Some coolant will get past the first gap of a spindle nose. This turning part must throw it off before it reaches the bearing. Lengths run from the shaft's shoulder towards the tail.

- Shaft: 35 mm journal; the shoulder is flat out to 42 mm.
- First bearing: inner ring face at 10.5 mm, to be touched below 43.2 mm diameter only. The stationary outer ring begins at the same plane.
- Surrounding cap: 55.6 mm bore, with a wall 0.5 mm in front of the shoulder plane. A 59 mm gutter runs from that wall to 2.65 mm behind the shoulder.
- It passes 1,500 N of drilling thrust from shoulder to bearing.
- 6,000 rpm, 1,500 a year.

This part is both a thrust spacer and a slinger, which gives it two diameters. The 43 mm hub is 10.5 mm long and fills the space between shoulder and inner ring. Thrust on the shoulder's flat is 1,500 / 365 = 4 N/mm², easy for C45.

The rim is 55 mm across, 0.3 mm clear of the cap, and its front edge lies under the gutter. At 6,000 rpm it moves at 17 m/s and throws coolant outward. The rim is only 9 mm long, so it ends 1.5 mm before the plane of the stationary outer ring.

It is turned from tube with a 35.04 mm bore. Both clamping faces are ground, since any tilt would pass into the bearing. The bore's edges have 0.5 mm chamfers.

The model, in build123d:

```python
"""Flinger."""

from build123d import *

EDGE = 0.5
FRONT_D = 35
FRONT_LAND = 43
PLAY = 0.04  # spacers and spigots clear their seat's nominal size by this
CAP_L = 17
SPIGOT_L = 6
END_GAP = 0.5
MOUTH_L = 8
WEB_L = 4
FLINGER_D, FLINGER_RIM = 55, 9
NOSE_OUT = 17
BOSS_AT = NOSE_OUT + CAP_L
FLINGER_AT = NOSE_OUT + MOUTH_L + WEB_L + END_GAP
PAIR_AT = BOSS_AT + SPIGOT_L


def turned(outline):
    """Revolves (diameter, z) corners about Z."""
    with BuildPart() as part:
        with BuildSketch(Plane.XZ):
            Polygon(*[(d / 2, z) for d, z in outline], align=None)
        revolve(axis=Axis.Z)
    return part.part


def ring(bore, outside, start, length):
    return turned([(bore, start), (outside, start), (outside, start + length), (bore, start + length)])


RING_BORE, FLINGER_L = FRONT_D + PLAY, PAIR_AT - FLINGER_AT

with BuildPart() as flinger:
    add(ring(RING_BORE, FLINGER_D, 0, FLINGER_RIM))
    add(ring(RING_BORE, FRONT_LAND, 0, FLINGER_L))
    chamfer(flinger.edges().filter_by(GeomType.CIRCLE).group_by(SortBy.RADIUS)[0], EDGE)

result = flinger.part
```
